- The job: connect a small flange to the side of a larger vacuum tube, the run.
- Datum: the run's axis. The run is 101.6 mm outside, with a 35.1 mm hole where this piece sits.
- The flange's socket has a 38.3 mm bore, its floor 90.5 mm from the datum; the flange's bore beyond is 35.1 mm.
- The joint to the run is welded from inside, through the run, with a bead that fuses 2 mm deep. It must not break through to the air side.
- On one of the two copies a loose ring of 39.6 mm bore slides along the outside. It must not reach the run.
- Load: 250 N sideways, 95 mm from the datum; 1 bar from outside.
- Vacuum inside, baked at 300 °C.
- 600 pieces a year.

A plain 38.1 mm tube with a 35.1 mm bore fits the socket and carries the load: 250 N x 48.6 mm / 1,519 mm³ = 8 MPa. Its 1.5 mm wall is too thin a seat for a weld 2 mm deep, though.

So the foot flares to 41.5 mm through a 3 mm radius. The seat becomes 3.2 mm wide, and 1.2 mm stays unfused and open to the air. The metal above the seat is thinnest on the run's flanks, where the blend dips with the cope. With a land of only 0.2 mm between the run and the blend, the air is √(4.5² + 1.62²) - 3 = 1.8 mm from the joint's inner edge, and a bead centred on the joint breaks through by 0.2 mm. So the land is 1.7 mm, which lifts the blend and makes that distance √(4.5² + 3.26²) - 3 = 2.6 mm, 0.6 mm more than the bead's depth. The flare also stops the loose ring, whose bore is 1.9 mm smaller than the foot.

The foot is coped to the run's 50.8 mm radius, which sets the height of the port and squares it to the run's axis. It can still roll round the run and slide along it, so the two copies, opposite each other, are tacked in line on a 35 mm bar through both bores. The 1.7 mm land also keeps its rim from ending in a feather edge.

The piece is turned from thick-walled drawn 304L tube, then the cope and the blend are milled. Most of the tube becomes chips, which I accept to avoid a forming tool.

CAD program (CadQuery, mm):

```python
"""Branch tube. Tube along z whose flared foot is coped to sit on the run. The origin lies on the run's axis, which is x."""

import cadquery as cq

CF100_TUBE_D = 101.6
CF40_TUBE_D = 38.1
CF40_BORE = 35.1
CF40_SETBACK = 4.5  # setback: from the face to the tube's end
BRANCH_REACH = 95
BRANCH_END = BRANCH_REACH - CF40_SETBACK
COLLAR_R = 3
FOOT_D = 41.5
FOOT_LAND = 1.7  # lifts the blend, so that the 2 mm deep weld doesn't break through on the run's flanks
SADDLE_D = CF100_TUBE_D + 2 * FOOT_LAND

tube = (
    cq.Workplane("YZ")
    .circle(SADDLE_D / 2)
    .extrude(FOOT_D, both=True)
    .union(cq.Workplane("XY").circle(CF40_TUBE_D / 2).extrude(BRANCH_END))
    .edges("not (%CIRCLE or %LINE)")
    .fillet(COLLAR_R)
)
tube = tube.intersect(
    cq.Workplane("XY").circle(FOOT_D / 2).circle(CF40_BORE / 2).extrude(BRANCH_END)
)

# cope
tube = tube.cut(cq.Workplane("YZ").circle(CF100_TUBE_D / 2).extrude(FOOT_D, both=True))

result = tube
```
